Background: a fender wheel's bracket is bolted to a plastic boat hull through a rubber block. Something must lie between that block and the hull to spread the load.

Datum: midway between the two bolts, on a flat of the hull's end.
- Two M10 bolts, 60 mm apart on a level line.
- Round each bolt a steel sleeve, 16 mm outside and 11 mm inside, presses on this part with 5 kN.
- The hull skin is ASA, with a yield of about 45 MPa. Keep well below that under the sleeves.
- A quay blow adds 7 kN through the rubber; its mean pressure on the skin must stay under 1 MPa.
- The rubber will be cut to this part's outline.
- It is bedded on sealant, in salt spray.
- 48 a year.

Two pressures size this plate. Each sleeve's end has only 106 mm², so on bare ASA 5 kN would press with 47 MPa, past yield. Through 3 mm of steel the load spreads to a ring about 22 mm across, 285 mm², and falls to about 18 MPa.

The quay blow sets the area. A plate of 110 × 80 mm, less its holes and corners, has about 8,490 mm², so 7 kN gives 0.82 MPa.

It is 316 stainless for the salt, laser-cut flat, with 11 mm holes that match the sleeves' bore. The 12 mm corner radii keep points out of the skin and the rubber, and tumbling takes off the burr. The plate's middle lies 4 mm below the line of the bolts.

The model, in CadQuery:

```python
"""Wheel foot."""

import cadquery as cq

CLEAR = {4: 4.5, 5: 5.5, 6: 6.6, 8: 9, 10: 11}
BRACKET_BOLTS = 60
WHEEL_FOOT = (110, 80)
WHEEL_FOOT_T = 3
WHEEL_FOOT_DROP = 4
t = WHEEL_FOOT_T
hole = CLEAR[10]
size = WHEEL_FOOT
middle = (0, -WHEEL_FOOT_DROP)

plate = (
    cq.Workplane("XY")
    .center(*middle)
    .rect(*size)
    .extrude(t)
    .edges("|Z")
    .fillet(12)
)
holes = (
    cq.Workplane("XY")
    .rarray(BRACKET_BOLTS, 1, 2, 1)
    .circle(hole / 2)
    .extrude(t)
)

result = plate.cut(holes)
```
